Design the fixed base of a welding robot, 100 a year. Heights are from its seat, positions from the upright axis, with x forward. The seat takes four M16 screws on a 300 mm square and two 12 mm dowels at (100, 155) and (-100, -155). A reducer's 150 mm output face rests 95 mm up, held from below by nine M10 on a 118 mm circle; a 52 mm cable tube passes through its middle. The reducer's case and the turret's hub, up to 240 mm across, turn above 103 mm, and the turret's skirt turns at 162 mm. Cables enter from a box at x = -240, held by M5 screws at y = ±111, 40 and 120 mm up. A stop post stands at x = -224, 158 mm up, on two M12 at y = ±42, and is hit sideways with up to 40 kN. Under the floor hang a harness bracket, on two M8 at (-96, 48) and (-76, 48), and a cable post, on an M6 x 1 thread at (-128, 19). The cable tube's flange is held from below by three M5 on a 66 mm circle. A grease line runs from an M10 x 1 nipple in the drum's left side, 32 mm up, to an M6 x 1 port under the reducer's output, 45 mm from the axis; O-rings seal the output (98 x 2) and the tube (52 x 2). An M8 earth screw sits on top at (-224, 105), and a 5 mm pin that sets the turret's zero enters the drum's left side 145 mm up.

The base is a drum with a floor halfway up, a hollow neck behind and feet at the sides. Sand-cast iron gives all this in one piece, and one core forms the room under the floor and through the neck.

The drum's wall is 12 mm nominal. Its upper well is about 304 mm across, so the turning parts clear it by some 30 mm. The floor is cast 22 mm thick and machined to 15 mm between the reducer's face and the screw heads, which are reached from below.

The feet are rails 48 mm wide and 20 mm thick under the heads. One dowel has a round hole and the other a slot, so the pair locates without binding.

The neck's roof is 14 mm thick, but 24 mm under the stop post, where the M12 x 40 screws, through the post's 18 mm foot, hold in 22 mm of thread, 1.8 diameters. The seat and the top carry 3 mm of stock for milling. Four holes through the floor bolt the casting to the mill and are plugged afterwards.

The model, in build123d:

```python
"""Base."""

import math
from typing import NamedTuple
from build123d import *

X, Y, Z = Vector(1, 0, 0), Vector(0, 1, 0), Vector(0, 0, 1)
SCREW_PITCH = {3: 0.5, 4: 0.7, 5: 0.8, 6: 1, 8: 1.25, 10: 1.5, 12: 1.75, 16: 2}
CLEARANCE = {3: 3.4, 4: 4.5, 5: 5.5, 6: 6.6, 8: 9, 10: 11, 12: 13.5, 16: 18}  # ISO 273
COUNTERBORE = {3: 6.5, 4: 8, 5: 10, 6: 11, 8: 15, 10: 18, 12: 20, 16: 26}  # DIN 974
CLINCH = {4: (5.4, 7.9), 5: (6.4, 8.7)}  # self-clinching nuts: shank, body
STOCK = 3  # on cast faces that are machined
LEAD = 0.5  # lead-in chamfer
FRAME_DOWEL = (12, 40)  # ISO 2338
PIN_TRAVEL = 1  # of the second pin of a pair, in its slot
ZERO_PIN = 5


def spot(out, level, u, v):
    """The point (u, v) on the plane square to a main axis at that level: (y, z) for X, (x, z) for Y, (x, y) for Z."""
    return Vector(level, u, v) if abs(out.X) > 0.5 else Vector(u, level, v) if abs(out.Y) > 0.5 else Vector(u, v, level)


def ring(out, level, circle, count, start=0, centre=(0, 0)):
    turns = [math.radians(start + 360 * k / count) for k in range(count)]
    return [spot(out, level, centre[0] + circle / 2 * math.cos(a), centre[1] + circle / 2 * math.sin(a)) for a in turns]


def grid(out, level, us, vs):
    return [spot(out, level, u, v) for u in us for v in vs]


def point(place, *p):
    return (place * Pos(Vector(*p))).position


def heading(place, *v):
    return (point(place, *v) - place.position).normalized()


def facing(at, out, x_dir=None):
    """The place at a point whose z looks along out."""
    return Location(Plane(at, x_dir=x_dir, z_dir=out))


class Holes(NamedTuple):
    """Like holes. out points out of the metal; sink is a counterbore (diameter, height) that rises above the spots."""
    spots: list
    out: Vector
    d: float
    depth: float
    pitch: float = 0
    blind: bool = False
    sink: tuple = ()
    reamed: bool = False
    countersink: float = 0


class Screws(NamedTuple):
    """Like screws. The spots lie under the heads; grip is what they clamp."""
    spots: list
    out: Vector
    size: int
    length: float
    grip: float
    standard: str = "ISO4762"

    def at(self, *places):
        return self._replace(spots=[point(p, s) for p in places for s in self.spots], out=heading(places[0], self.out))

    def clearance(self, sunk=0):
        return Holes(self.spots, self.out, CLEARANCE[self.size], self.grip, sink=(COUNTERBORE[self.size], sunk) if sunk else ())

    def tapped(self, through=0):
        pitch = SCREW_PITCH[self.size]
        depth = through or math.ceil(self.length - self.grip + 1.5 * pitch)
        return Holes([s - self.out * self.grip for s in self.spots], self.out, self.size, depth, pitch, blind=not through)

    def clinched(self, sheet):
        """The holes for their self-clinching nuts."""
        return Holes([s - self.out * self.grip for s in self.spots], self.out, CLINCH[self.size][0], sheet)


class Seat(NamedTuple):
    """A machined round recess, from the middle of its floor up along out."""
    floor: Vector
    out: Vector
    d: float
    height: float
    lead: float = 0


class Pocket(NamedTuple):
    """A milled flat or pocket, from its floor at level up along out; radius 0 faces the piece off."""
    out: Vector
    level: float
    us: tuple
    vs: tuple
    height: float
    radius: float = 0


class Keyseat(NamedTuple):
    """A round-ended slot; floor is the middle of its floor."""
    floor: Vector
    out: Vector
    width: float
    length: float
    height: float
    along: Vector = Z
    through: bool = False


class Reducer(NamedTuple):
    """A reducer with its own output bearing: output face at z = 0, motor toward +z."""
    output: float
    length: float
    pilot: tuple  # diameter, from, to
    flange: tuple
    bore: float


J1_REDUCER = Reducer(150, 68, (182, 8, 65), (222, 27, 51), 66)  # hollow cycloidal, size 50C
OUTPUT_O_RING = {"J1": (98, 2), "J2": (60, 2), "J3": (60, 2)}  # inside the screw circles
O_RING_DEPTH = {2: 1.5, 1.5: 1.15}  # of the recess, by cord: a quarter is squeezed
LOCK_WASHER = (8.4, 15, 0.8)
EARTH_SCREW = Screws([Z * LOCK_WASHER[2]], Z, 8, 12, LOCK_WASHER[2])
BOX_SHEET = 2.5
GASKET_GAP = 2
BASE_DOWELS = [Vector(100, 155, 0) * side for side in (-1, 1)]
BASE_SQUARE, BASE_FOOT, BASE_HEIGHT, BASE_RADIUS, BASE_WALL = 340, 20, 158, 166, 12
BASE_BACK, BASE_NECK, BASE_FOOT_WIDE = -240, 250, 48
BASE_DECK = (78, 100)
BASE_SCREWS = Screws(grid(Z, BASE_FOOT, (-150, 150), (-150, 150)), Z, 16, 50, BASE_FOOT)
J1_UNIT = Pos(0, 0, 95)
J1_OUTPUT_SCREWS = Screws(ring(Z, -15, 118, 9), -Z, 10, 30, 15)
WAIST_D = 52
WAIST_TUBE_PLACE = Pos(0, 0, BASE_DECK[0] + 2)
WAIST_TUBE_SCREWS = Screws(ring(Z, -4, 66, 3, 60), -Z, 5, 10, 4)
WAIST_O_RING, WAIST_O_RING_PLACE = (WAIST_D, 2), WAIST_TUBE_PLACE * Rot(180, 0, 0)
WAIST_BUNDLE = 32
HANGER_X, HANGER_TOE, HANGER_TOP = (-106, -66), 62, BASE_DECK[0] + 2
HANGER_SCREWS = Screws(grid(Z, HANGER_TOP - 6, (-96, -76), [48]), -Z, 8, 16, 6)
TIE_POST_STUD = 9
BASE_POST = facing((-128, 19, BASE_DECK[0] + 2), -Z, Y)
WAIST_STOP, WAIST_STOP_FOOT, WAIST_STOP_ROOF = (25, 112, 66), 18, 24  # a mild steel post, on a thicker part of the neck's roof
WAIST_STOP_PLACE = Pos(-224, 0, BASE_HEIGHT)
WAIST_STOP_SCREWS = Screws(grid(Z, WAIST_STOP_FOOT, [0], (-42, 42)), Z, 12, 40, WAIST_STOP_FOOT)
J1_GREASE_PORT = facing(ring(Z, BASE_DECK[0] + 2, 90, 1, 100)[0], -Z)  # under the reducer's output, inside its O-ring
J1_GREASE_INLET = facing((0, BASE_RADIUS - 3, 32), Y, X)
BASE_EARTH = Pos(-224, 105, BASE_HEIGHT)
J1_ZERO = Holes([Vector(0, BASE_RADIUS, BASE_HEIGHT - 13)], Y, ZERO_PIN, BASE_WALL + 4, reamed=True)
CONNECTOR_BOX = (190, 148, 125)
CONNECTOR_PLACE = facing((BASE_BACK - GASKET_GAP - CONNECTOR_BOX[2], 0, 80), X, Y)  # z from its back to the base, y up
CONNECTOR_SCREWS = Screws(grid(Z, CONNECTOR_BOX[2] - BOX_SHEET, (-111, 111), (-40, 40)), -Z, 5, 16, BOX_SHEET + GASKET_GAP)


def disc(d, start, end, mode=Mode.ADD):
    with Locations((0, 0, (start + end) / 2)):
        Cylinder(d / 2, end - start, mode=mode)


def across(size, middle=0):
    return middle - size / 2, middle + size / 2


def rounded(corners):
    """A face through corners (x, y) or (x, y, radius)."""
    face = Face(Wire.make_polygon([c[:2] for c in corners]))
    for x, y, *radius in corners:
        if radius and radius[0]:
            face = face.fillet_2d(radius[0], [face.vertices().sort_by_distance((x, y, 0))[0]])
    return face if face.normal_at().Z > 0 else -face


def oblong(us, vs, radius=0):
    return rounded([(us[0], vs[0], radius), (us[1], vs[0], radius), (us[1], vs[1], radius), (us[0], vs[1], radius)])


def teardrop(a, b):
    """The face inside a band round two circles (x, y, radius)."""
    ca, cb = Vector(a[:2]), Vector(b[:2])
    way = (cb - ca).normalized()
    left, right = (way.rotate(Axis.Z, side * math.degrees(math.acos((a[2] - b[2]) / (cb - ca).length))) for side in (1, -1))
    return Face(Wire([Edge.make_three_point_arc(ca + left * a[2], ca - way * a[2], ca + right * a[2]), Edge.make_line(ca + right * a[2], cb + right * b[2]),
                      Edge.make_three_point_arc(cb + right * b[2], cb + way * b[2], cb + left * b[2]), Edge.make_line(cb + left * b[2], ca + left * a[2])]))


def bar(face, start, end, mode=Mode.ADD):
    """A section drawn in (y, z), run along x."""
    extrude(Plane.YZ.offset(start) * face, end - start, dir=X, mode=mode)


def spun(outline):
    """The solid that an outline of (radius, z) or (radius, z, fillet) sweeps about z."""
    return Solid.revolve(Plane.XZ * rounded(outline), 360, Axis.Z)


def tap_drill(holes):
    return round(holes.d - holes.pitch + 0.01, 1)


def cutters(feature):
    """The solids that a machined feature takes away."""
    if isinstance(feature, Pocket):
        plane = Plane.YZ if feature.out.X else Plane.XZ if feature.out.Y else Plane.XY
        floor = Pos(spot(feature.out, feature.level, 0, 0)) * (plane * oblong(feature.us, feature.vs, feature.radius))
        return [Solid.extrude(floor, feature.out * feature.height)]
    if isinstance(feature, Keyseat):
        ends = [(x, 0, feature.width / 2) for x in across(feature.length - feature.width)]
        return [Solid.extrude(facing(feature.floor, feature.out, feature.along) * teardrop(*ends), feature.out * feature.height)]
    r = feature.d / 2
    if isinstance(feature, Seat):
        top, lead = feature.height, feature.lead
        mouth = [(r, top - lead), (r + lead, top)] if lead else [(r, top)]
        return [facing(feature.floor, feature.out) * spun([(0, 0), (r, 0), *mouth, (0, top)])]
    if feature.sink:
        line = [(0, feature.sink[1]), (feature.sink[0] / 2, feature.sink[1]), (feature.sink[0] / 2, 0), (r, 0)]
    elif feature.countersink:
        line = [(0, 0), (feature.countersink / 2, 0), (r, r - feature.countersink / 2)]
    else:
        line = [(0, 0), (r, 0)]
    line.append((r, -feature.depth))
    if feature.blind and feature.pitch:
        core, deep = tap_drill(feature) / 2, feature.depth + 2 * feature.pitch
        line += [(core, -feature.depth), (core, -deep), (0, -deep - 0.6 * core)]
    else:
        line.append((0, -feature.depth - 0.6 * r * feature.blind))
    tool = spun(line)
    return [facing(s, feature.out) * tool for s in feature.spots]


def machine(*features):
    add([solid for feature in features for solid in cutters(feature)], mode=Mode.SUBTRACT)


def seat(place, d, floor, mouth, lead=LEAD):
    """A seat on the z axis of a place."""
    return Seat(point(place, 0, 0, floor), heading(place, 0, 0, mouth - floor), d, abs(mouth - floor), lead)


def o_ring_seat(place, bore, cord, on_spigot=True):
    """The recess for an O-ring in a face that looks along z. With no spigot to sit on, the ring lies against the wall."""
    return seat(place, round(bore + (2.7 if on_spigot else 2) * cord, 1), -O_RING_DEPTH[cord], 0, 0)


def post_holes(places, sunk=0, through=0):
    return Holes([p.position for p in places], heading(places[0], Z), 6, through or TIE_POST_STUD + 2, 1, not through, (18, sunk) if sunk else ())


def dowel_holes(spots, out, depth, slip=False):
    """Reamed: tight in the lower piece, a slip fit in the upper."""
    return Holes(spots, out, FRAME_DOWEL[0] + 0.03 * slip, depth, reamed=True)


def hole_and_slot(pair):
    """For two pins: the hole places the piece, and the slot, along their line, clocks it."""
    first, second = pair.spots
    return pair._replace(spots=[first]), Keyseat(second - pair.out * pair.depth, pair.out, pair.d, pair.d + PIN_TRAVEL, pair.depth, (second - first).normalized(), True)


BASE_BOLTS = Holes(ring(Z, BASE_DECK[1], 256, 4, 45), Z, 8, BASE_DECK[1] - BASE_DECK[0])  # they bolt the casting to the mill, and are then plugged
BASE_CUTS = [
    Pocket(-Z, 0, (BASE_BACK - 8, 175), across(350), STOCK),
    o_ring_seat(WAIST_O_RING_PLACE, *WAIST_O_RING), o_ring_seat(J1_UNIT, *OUTPUT_O_RING["J1"], False),
    seat(WAIST_TUBE_PLACE, 78, 0, -2, 0), J1_OUTPUT_SCREWS.at(J1_UNIT).clearance(2), WAIST_TUBE_SCREWS.at(WAIST_TUBE_PLACE).tapped(), post_holes([BASE_POST], 2),
    Pocket(-Z, HANGER_TOP, (HANGER_X[0] - 6, HANGER_X[1] + 6), (WAIST_BUNDLE / 2 - 2, HANGER_TOE + 6), 2, 12), HANGER_SCREWS.tapped(),
    Pocket(Z, BASE_HEIGHT, (BASE_BACK - 8, 170), across(340), STOCK),
    seat(J1_UNIT, J1_REDUCER.output, 0, 5), seat(J1_UNIT, WAIST_D, -18, -O_RING_DEPTH[2]), BASE_SCREWS.clearance(3),
    Holes(grid(Z, BASE_FOOT + 2, (-130, 130), (-150, 150)), Z, 10, BASE_FOOT + 2, 1.5), WAIST_STOP_SCREWS.at(WAIST_STOP_PLACE).tapped(WAIST_STOP_ROOF),
    *hole_and_slot(dowel_holes(BASE_DOWELS, -Z, BASE_FOOT + 2, True)), Holes([J1_GREASE_PORT.position], -Z, 6, J1_UNIT.position.Z - J1_GREASE_PORT.position.Z + 5, 1, sink=(13, 2)),
    Holes([J1_GREASE_INLET.position], Y, 10, BASE_WALL, 1, sink=(18, 4)), EARTH_SCREW.at(BASE_EARTH).tapped(), J1_ZERO,
    Pocket(-X, BASE_BACK, across(BASE_NECK + 10), (-5, BASE_HEIGHT + 5), 2 * STOCK), CONNECTOR_SCREWS.at(CONNECTOR_PLACE).tapped()]


def base_skin():
    high, foot = BASE_HEIGHT + 2 * STOCK, BASE_SQUARE / 2
    with BuildPart() as skin:
        with BuildSketch(Plane.XY.offset(-STOCK)):
            Circle(BASE_RADIUS)
        extrude(amount=high, taper=1)
        extrude(Pos(0, 0, -STOCK) * oblong((BASE_BACK - 5.5, 0), across(BASE_NECK), 5), high, taper=1)
        for side in (-1, 1):
            extrude(Pos(0, side * (foot - BASE_FOOT_WIDE / 2), -STOCK) * oblong(across(BASE_SQUARE), across(BASE_FOOT_WIDE), 16), BASE_FOOT + 2 + STOCK, taper=2)
        well = BASE_RADIUS - BASE_WALL - 2
        add(spun([(0, BASE_DECK[1]), (well - 2.5, BASE_DECK[1], 8), (well, high - STOCK), (0, high - STOCK)]), mode=Mode.SUBTRACT)
    return skin.part


def base_room():
    """The cored room under the deck and in the neck, with its prints."""
    inner = BASE_RADIUS - BASE_WALL
    with BuildPart() as room:
        bar(oblong(across(BASE_NECK - 58), (BASE_WALL, BASE_HEIGHT - 14), 10), BASE_BACK - 40, -100)
        disc(2 * BASE_RADIUS - 6, 0, BASE_HEIGHT, Mode.SUBTRACT)
        bar(oblong(across(WAIST_STOP[1] + 8), (BASE_HEIGHT - WAIST_STOP_ROOF, BASE_HEIGHT), 6), BASE_BACK - 40, -100, Mode.SUBTRACT)
        bar(oblong(across(140), (BASE_WALL, BASE_DECK[0] - 10), 10), BASE_BACK, -100)
        add(spun([(0, -40), (inner - 2, -40), (inner, -STOCK), (inner - 3, BASE_DECK[0], 8), (0, BASE_DECK[0])]))
    return room.part


with BuildPart() as base:
    add(base_skin())
    add(base_room(), mode=Mode.SUBTRACT)
    machine(BASE_BOLTS, *BASE_CUTS)

result = base.part
```
